We need the shaft on which one arm of a beam robot swings outward. All positions run from the middle of the near bearing.

- Bearings 15 × 28 × 7 at 0 and 268 mm.
- A drive coupling for 15 mm shafts, its middle at −29.5 mm. A stub shaft enters it from the other side, and one key, 5 × 5 × 32, spans both.
- A keyed arm clamp from 42.5 to 107.5 mm, with the same size of key at its middle, and a plain saddle from 160.5 to 225.5 mm. Both slide on from the ends and must stop at these places.

The drive gives 43 N m at peak, and only the clamp takes it. Side loads, or a wheel that stalls, put up to 1.2 kN on either bearing. The arm's weight matters. Make 16 a year.

The near bearing's load bends the shaft at the clamp's edge: 1.2 kN × 42.5 mm = 51 N m, or about 154 MPa at 15 mm diameter. The drive's 43 N m twists the same section with 65 MPa of shear, which makes about 191 MPa together. The bearing fixes that diameter, so the material has to bear it: C45 steel.

I start from 16 mm bright bar and grind it to 15.01 mm either side of a collar, which keeps the bar's own size from 107.5 to 160.5 mm. Clamp and saddle stop against it, so no rings or grooves are needed.

Both keyways are 3 mm deep. The one at the drive end is open, as half of its key lies in the stub shaft.

Beyond the clamp the shaft carries no torque. A 12 mm bore, 120 mm deep, lightens the far end. There 1.2 kN on 42.5 mm gives about 260 MPa in the remaining 1.5 mm wall, which C45 still bears.

CAD program (CadQuery, mm):

```python
"""Swing shaft, along Z; the middle of the near bearing lies at z = -38.5. Clamp and saddle stop against its collar."""

import cadquery as cq

KEY = 5
KEY_L = 32
KEY_SEAT = 3
LEAD = 0.5  # lead-in chamfer
FIT = 0.01  # a bearing's journal is so much over size, k5, and its seat so much under, M7; a hub that slides over it is reamed three times as much over
SHAFT_D, SHAFT_COLLAR, SHAFT_FROM, SHAFT_TO = 15, 16, -68, 256
SHAFT_HOLLOW = (12, 120)  # its far end carries no torque
CLAMP_MID = 95.5
CLAMP_SPREAD = 59
CLAMP_L = 65
CLAMP_U = (CLAMP_MID - CLAMP_SPREAD, CLAMP_MID + CLAMP_SPREAD)
SHAFT_KEYS = (SHAFT_FROM, CLAMP_U[0])


def key_seats(*middles):
    """Keyways on the +X side of a swing shaft that lies along Z."""
    return (
        cq.Workplane("YZ", origin=(SHAFT_D / 2 - KEY_SEAT, 0, 0))
        .pushPoints([(0, z) for z in middles])
        .slot2D(KEY_L, KEY, 90)
        .extrude(KEY)
    )


journal = SHAFT_D + FIT
collar = (
    cq.Workplane("XY", origin=(0, 0, CLAMP_U[0] + CLAMP_L / 2))
    .circle(SHAFT_COLLAR / 2)
    .extrude(CLAMP_U[1] - CLAMP_U[0] - CLAMP_L)
)
shaft = (
    cq.Workplane("XY", origin=(0, 0, SHAFT_FROM))
    .circle(journal / 2)
    .extrude(SHAFT_TO - SHAFT_FROM)
    .faces("<Z or >Z")
    .edges()
    .chamfer(LEAD)
    .union(collar)
    .faces(">Z")
    .workplane()
    .hole(*SHAFT_HOLLOW)
    .cut(key_seats(*SHAFT_KEYS))
)

result = shaft
```
